Design the housing of a robot's wrist joint (900 a year, IP54, 53 N m peak), with gear and motor along z and a neck along +x, measured from where these axes cross. Entering from -z, an 80 mm gear with its carrier fills z = -42.5 to -24.5 and takes twelve M3 screws on 74 mm, and a 60 mm stator lies from -17.5 to -7.5, with windings to z = -3, whose leads leave toward +x at y = 12, z = -4, and a 28 mm shaft that runs on into the bay; at z = 3 stand boards in an 80 mm bay, on three M3 posts at 35.5 mm radius (60°, 180°, 300°), a fourth M3 post at (30, -10) for tying the wires, and a brake with a 12 mm spigot at x = -24.5 and M4 screws at (-30.5, ±13), under a cap gasket in the plane z = 24.5 + 0.46x. Neighbours are 86 mm across: one turns against the mouth at z = -45.7, the other brings a 72 mm spigot, 12.5 mm long, to the neck's shoulder at x = 47, with four 4 mm dowels and eight M3 countersunk screws 7.3 mm from it, and wires pass from the neck to the bay.

The neck's hollow and the wires' way run behind the motor's seat, out of reach from the gear's bore, but both open straight out through the neck, so a steel core can be drawn out along +x. At 900 a year a gravity die pays, so I cast A356 in a die with three steel cores, one drawn through the neck and one from each end of the motor's axis, with a degree or two of draft that narrows the hollows inward, and mill the seats afterwards. The neck's hollow and the wires' way stay as cast but are drawn straight here, so their draft must still be added.

Gear, stator and bay are bored along one axis. The gear's bore ends on the face that takes its twelve threads, and the stator sits in a cup behind it. A 5.5 mm bulkhead with a 32 mm hole for the shaft carries brake and boards. The wires pass the cup in a slot 32 mm wide, which leaves 3 mm of metal beside the stator.

The wall round the bay thins from 5 mm to about 3.3 mm at its highest edge, and is 3 mm at the mouth. The neck ends in a collar of 72 mm bore and 82 mm outside. At peak torque each dowel carries 53 / (4 x 0.036 m) = 368 N, or 18 MPa in the 5 mm wall, and in bending two of them carry twice that. Under the brake's spigot only 2 mm remains, so that depth needs watching.

The part in build123d (millimetres):

```python
"""Small housing."""

import math
from dataclasses import dataclass
from functools import cache
from build123d import *

LEAD_IN = 0.5
PITCH = {2: 0.4, 2.5: 0.45, 3: 0.5, 4: 0.7, 5: 0.8, 6: 1, 8: 1, 10: 1.5, 12: 0.75, 16: 1.5, 25: 0.75}  # M8, and from M12 on, are fine threads
CLEARANCE = {2: 2.4, 2.5: 2.9, 3: 3.4, 4: 4.5, 5: 5.5, 6: 6.6, 8: 9, 10: 11}
SUNK_HEAD = 2.24


@dataclass(frozen=True)
class JointSize:
    """One size of joint module. z runs from the output to the cap, x into the neck; the origin is where their axes cross."""

    name: str
    reach: float  # to the seam at the output
    neck: float  # to the seam at the neck
    top: float  # to the top of the cap
    seam_d: float
    barrel: tuple  # (radius, z) along the outside, from the output's end to the cap's rim
    dish_d: float  # sunk field of the cap
    rim: tuple  # (z on the axis, slope) of the housing's slanted rim
    cap_edge: tuple  # the same of the cap's edge
    collar: float  # length of the collar that takes the next flange or link
    collar_d: float
    socket_d: float
    throat_d: float
    ring: float  # width of the seam ring
    collar_screws: int
    dowel: float  # diameter of the collar's dowels
    screw: int  # thread of the gear's and the collar's screws
    web: float  # of the output flange
    hub: float  # how far the flange's hub stands past the seam
    teeth_d: float
    spline_d: float
    spline: float
    spline_pcd: float
    spline_screws: int
    race_d: float
    gear_d: float
    gear_pcd: float
    outer_ring: float
    brim: float
    carrier: float
    journal_d: float
    bearing_d: float
    shaft_bore: float
    flange_seal_d: float
    carrier_seal_d: float
    stator_d: float
    stack: float
    winding: float  # overhang at each end of the stack
    gap_d: float
    rotor_bore: float
    floor: float  # z of the bulkhead's rear face
    bay_d: float
    channel: tuple  # (x, z, width) of the cable way beside the motor
    post_r: float
    post_angles: tuple
    top_post: float
    plugs: tuple  # mouths of the tube's, the neck's and the motor's plug on the driver board
    discs: tuple  # the clutch's disc springs: strip, free height of one, height of the stack as set
    preload: tuple  # the shaft bearings' wave washer, which also bears the wave generator's thrust: strip, free height, N as fitted
    torque_constant: float  # N m an ampere
    amps: tuple  # without end, and for seconds
    speed: float  # degrees a second

    mouth = property(lambda j: -j.reach + j.collar + SEAM_GAP)
    collar_step = property(lambda j: j.collar - LIP_ROOM)
    collar_end = property(lambda j: j.collar - 0.5)
    nose_d = property(lambda j: j.socket_d + 2 * COLLAR_NOSE)
    collar_screw = property(lambda j: (j.ring + j.collar_step) / 2)
    collar_grip = property(lambda j: 2 * j.screw + 4)  # length of the collar's screws and dowels
    face = property(lambda j: -j.reach + j.web)
    gear_front = property(lambda j: -j.reach + j.collar + 0.5 + j.screw)
    gear_back = property(lambda j: j.gear_front + j.outer_ring + j.brim)
    seat = property(lambda j: j.gear_back + j.carrier)
    rear_bearing = property(lambda j: j.seat - 0.5 - BEARING_WIDTH)
    stack_front = property(lambda j: j.seat + CARRIER_PILOT + 1 + j.winding)
    stack_back = property(lambda j: j.stack_front + j.stack)
    clutch = property(lambda j: j.floor + RATCHET_Z - LINING - CLUTCH_WASHER - j.discs[2])
    board_d = property(lambda j: j.bay_d - 1.5)
    well = property(lambda j: j.floor + DRIVER_Z + BOARD + j.top_post + WELL_FLOOR)


LARGE = JointSize(
    "Large", reach=79, neck=67, top=75, seam_d=117, barrel=((60.2, -30), (61, 10), (60.6, 40), (59.4, 58), (58.4, 66)), dish_d=81,
    rim=(39, 0.345), cap_edge=(50, 0.24), collar=17, collar_d=113, socket_d=100, throat_d=90, ring=5, collar_screws=12, dowel=6, screw=4,
    web=6, hub=6, teeth_d=63.5, spline_d=85, spline=8, spline_pcd=77, spline_screws=12, race_d=90, gear_d=110, gear_pcd=102,
    outer_ring=17, brim=3, carrier=4, journal_d=35, bearing_d=47, shaft_bore=29, flange_seal_d=68, carrier_seal_d=93,
    stator_d=85, stack=23, winding=5.5, gap_d=63, rotor_bore=51, floor=10, bay_d=110, channel=(46, -14, 38),
    post_r=49.5, post_angles=(45, 135, 225, 315), top_post=27, plugs=((0, -25), (27, -6), (31, 14)),
    discs=(0.55, 1.2, 2.8), preload=(0.6, 1.9, 180), torque_constant=0.16, amps=(11, 15), speed=180)
SMALL = JointSize(
    "Small", reach=59, neck=47, top=55, seam_d=86, barrel=((44.3, -22), (45, 3), (44.6, 26), (43.6, 42), (42.8, 49)), dish_d=56,
    rim=(24.5, 0.46), cap_edge=(31.5, 0.36), collar=13, collar_d=82, socket_d=72, throat_d=64, ring=3.6, collar_screws=8, dowel=4, screw=3,
    web=5, hub=5.8, teeth_d=43.2, spline_d=60, spline=6.5, spline_pcd=54, spline_screws=8, race_d=64, gear_d=80, gear_pcd=74,
    outer_ring=12.5, brim=2.5, carrier=3, journal_d=25, bearing_d=37, shaft_bore=19, flange_seal_d=47, carrier_seal_d=66,
    stator_d=60, stack=10, winding=4.5, gap_d=43, rotor_bore=33, floor=3, bay_d=80, channel=(33, -12, 32),
    post_r=35.5, post_angles=(60, 180, 300), top_post=14, plugs=((0, -20), (22, -2), (21.5, 12)),
    discs=(0.4, 0.85, 2), preload=(0.4, 1.6, 60), torque_constant=0.125, amps=(4.2, 5.7), speed=225)
SEAM_GAP = 0.3
GEAR_SCREWS = 12
BEARING_WIDTH = 7
CARRIER_PILOT = 1.5
SEAM_DOWELS = 4
DOWEL_PLAY = 0.01
COLLAR_NOSE = 1.5
LIP_ROOM = 2
LEAD_HOLE_D, LEAD_HOLE_Y = 6, 12  # the motor's leads pass here
DISH = 1.5
WELL_FLOOR = 1.8
BLEND = 2.5
BULKHEAD_BORE = 32
CLUTCH_WASHER = 1
LINING = 0.5
RATCHET_Z = 7.5
BRAKE_X = -24.5
BRAKE_SPIGOT_D = 12
BRAKE_POCKET = 3.5
BRAKE_SCREWS = ((-30.5, 13), (-30.5, -13))
BOARD, ENCODER_Z, MIDDLE_POST = 1.6, 20, 8
DRIVER_Z = ENCODER_Z + BOARD + MIDDLE_POST
TIE_POST_Y = -10


def polar(radius, angle):
    return radius * math.cos(math.radians(angle)), radius * math.sin(math.radians(angle))


def frame(origin, z, x=None):
    return Location(Plane(origin=origin, z_dir=z, x_dir=x))


def section(points):
    """Half the cross-section of a round piece, from (radius, z) corners."""
    with BuildSketch(Plane.XZ) as half:
        with BuildLine():
            Polyline(*points, close=True)
        make_face()
    return half.sketch


def rod(d, z0, z1, mode=Mode.ADD):
    with Locations((0, 0, (z0 + z1) / 2)):
        Cylinder(d / 2, abs(z1 - z0), mode=mode)


def turned(points):
    with BuildPart() as piece:
        revolve(section(points), Axis.Z)
    return piece.part


@dataclass
class Holes:
    """Like holes. Each place is a mouth, its z pointing out of the metal. Kinds: drill, flat, ream, tap, and sink for a countersunk screw."""

    kind: str
    size: float
    depth: float
    places: list
    through: bool = False

    d = property(lambda h: CLEARANCE[h.size] if h.kind == "sink" else h.size)
    core_d = property(lambda h: round((h.size - PITCH[h.size]) * 20) / 20)
    core_depth = property(lambda h: h.depth + 2 * PITCH[h.size])
    sink_d = property(lambda h: SUNK_HEAD * h.size)

    def only(self, *numbers):
        return Holes(self.kind, self.size, self.depth, [self.places[k] for k in numbers], self.through)


def drill(*groups):
    for holes in groups:
        with Locations(*holes.places):
            rod(holes.d, -holes.depth, 0.2, Mode.SUBTRACT)
            if holes.kind == "tap" and not holes.through:
                rod(holes.core_d, -holes.core_depth, 0, Mode.SUBTRACT)
            if holes.kind == "sink":
                add(turned([(0, -holes.sink_d / 2 + 1), (1, -holes.sink_d / 2 + 1), (holes.sink_d / 2 + 0.2, 0.2), (0, 0.2)]), mode=Mode.SUBTRACT)


def on_face(z, points, up=1):
    return [frame((x, y, z), (0, 0, up), (1, 0, 0)) for x, y in points]


def bolt_circle(d, count, start=None):
    return [polar(d / 2, (180 / count if start is None else start) + 360 * k / count) for k in range(count)]


def radial(radius, z, angle):
    return frame((*polar(radius, angle), z), (*polar(1, angle), 0), (0, 0, 1))


def all_round(d, z, count):
    return [radial(d / 2, z, 360 * (k + 0.5) / count) for k in range(count)]


def neck_seam(j):
    return frame((j.neck, 0, 0), (1, 0, 0), (0, 0, 1))


def collar_profile(j):
    """The collar stands on a seam, along z. It holds a flange or a link's spigot, and carries the seam's ring, band and lip seal."""
    inner, outer, nose = j.socket_d / 2, j.collar_d / 2, j.nose_d / 2
    return [(inner, 0), (outer, 0), (outer, j.collar_step), (nose, j.collar_step), (nose, j.collar_end),
            (inner + LEAD_IN, j.collar_end), (inner, j.collar_end - LEAD_IN)]


def collar_holes(j, seam):
    wall = (j.collar_d - j.socket_d) / 2
    return Holes("sink", j.screw, wall + 0.5, [seam * at for at in all_round(j.collar_d, j.collar_screw, j.collar_screws)], through=True)


def dowel_places(j, seam, d):
    return [seam * radial(d / 2, j.collar_screw, 360 * k / SEAM_DOWELS) for k in range(SEAM_DOWELS)]


def collar_dowels(j, seam):
    return Holes("ream", j.dowel + DOWEL_PLAY, (j.collar_d - j.socket_d) / 2 + 0.5, dowel_places(j, seam, j.collar_d), through=True)


def slant(height, slope):
    return Plane(origin=(0, 0, height), x_dir=(1, 0, slope), z_dir=(-slope, 0, 1))


@cache
def barrel(j, wall=0):
    """The outside of housing, gasket and cap as one body; with a wall, the room inside it."""
    side = [(j.seam_d / 2 - wall, j.mouth), *((r - wall, z) for r, z in j.barrel)]
    top, crown = j.top - wall, j.barrel[-1][0] - (j.top - j.barrel[-1][1]) - 1
    with BuildPart() as body:
        with BuildSketch(Plane.XZ):
            with BuildLine():
                Spline(*side)
                TangentArc((crown, top), side[-1], tangent=(1, 0))
                Polyline((crown, top), (j.dish_d / 2 + 2 * DISH, top), (j.dish_d / 2, top - DISH), (0, top - DISH), (0, j.mouth), side[0])
            make_face()
        revolve(axis=Axis.Z)
    return body.part


@cache
def housing_outside(j):
    with BuildPart() as body:
        add(barrel(j), rotation=(0, 0, 180))
        with Locations(neck_seam(j)):
            rod(j.seam_d, -j.neck, 0)
        fillet([e for e in body.edges().filter_by(GeomType.BSPLINE) if e.center().X > 0], BLEND)
    return body.part


@cache
def throat(j):
    """The room in the neck, and the cable way that leads from it past the motor to the boards."""
    skirt, cup = j.gear_d / 2 + 3.2, j.bay_d / 2 + 0.5
    x, z, width = j.channel
    with BuildPart() as room:
        with Locations(neck_seam(j)):
            rod(j.throat_d, -j.neck + 5, 0)
        revolve(section([(0, j.mouth), (skirt, j.mouth), (skirt, j.seat), (cup, j.seat + 3), (cup, j.floor - 1), (0, j.floor - 1)]),
                Axis.Z, mode=Mode.SUBTRACT)
        rod(j.bay_d - 2, j.floor - 1, j.top, Mode.SUBTRACT)
        with BuildSketch(Plane.YZ.offset(x)):
            with Locations((0, (z + j.floor + 8) / 2)):
                RectangleRounded(width, j.floor + 8 - z, 4)
        extrude(amount=j.neck - x)
    return room.part


def gear_bore_profile(j):
    gear, stator, windings = j.gear_d / 2, j.stator_d / 2, j.stator_d / 2 - 1
    end = j.stack_back + j.winding + 0.5
    return [(0, j.mouth), (gear + LEAD_IN, j.mouth), (gear, j.mouth + LEAD_IN), (gear, j.seat),
            (stator + LEAD_IN, j.seat), (stator, j.seat + LEAD_IN),
            (stator, j.stack_back), (windings, j.stack_back), (windings, end), (0, end)]


def posts(j):
    return [polar(j.post_r, angle) for angle in j.post_angles]


def tie_post(j):
    """The wires are tied to a post at the mouth of the cable way."""
    return j.channel[0] - 3, TIE_POST_Y


def lead_exit(j):
    """Where the three phase leads leave the rear winding."""
    return math.sqrt((j.stator_d / 2 - 2) ** 2 - LEAD_HOLE_Y**2), LEAD_HOLE_Y, j.stack_back + j.winding - 1


def housing_holes(j):
    x, y, z = lead_exit(j)
    return {"gear": Holes("tap", j.screw, 3 * j.screw + 0.5, on_face(j.seat, bolt_circle(j.gear_pcd, GEAR_SCREWS), -1)),
            "posts": Holes("tap", 3, 7, on_face(j.floor, [*posts(j), tie_post(j)])),
            "brake seat": Holes("flat", BRAKE_SPIGOT_D, BRAKE_POCKET, on_face(j.floor, [(BRAKE_X, 0)])),
            "brake": Holes("tap", 4, 7, on_face(j.floor, BRAKE_SCREWS), through=j is LARGE),
            "leads": Holes("flat", LEAD_HOLE_D, j.channel[0] - x + 2, [frame((j.channel[0], y, z), (1, 0, 0))]),
            "collar": collar_holes(j, neck_seam(j)), "dowels": collar_dowels(j, neck_seam(j))}


j = SMALL

with BuildPart() as piece:
    add(housing_outside(j))
    split(bisect_by=slant(*j.rim), keep=Keep.BOTTOM)
    add(neck_seam(j) * turned(collar_profile(j)))
    add(throat(j), mode=Mode.SUBTRACT)
    rod(j.bay_d, j.floor, j.top, Mode.SUBTRACT)
    revolve(section(gear_bore_profile(j)), Axis.Z, mode=Mode.SUBTRACT)
    rod(BULKHEAD_BORE, j.seat, j.floor, Mode.SUBTRACT)
    drill(*housing_holes(j).values())

result = piece.part
```
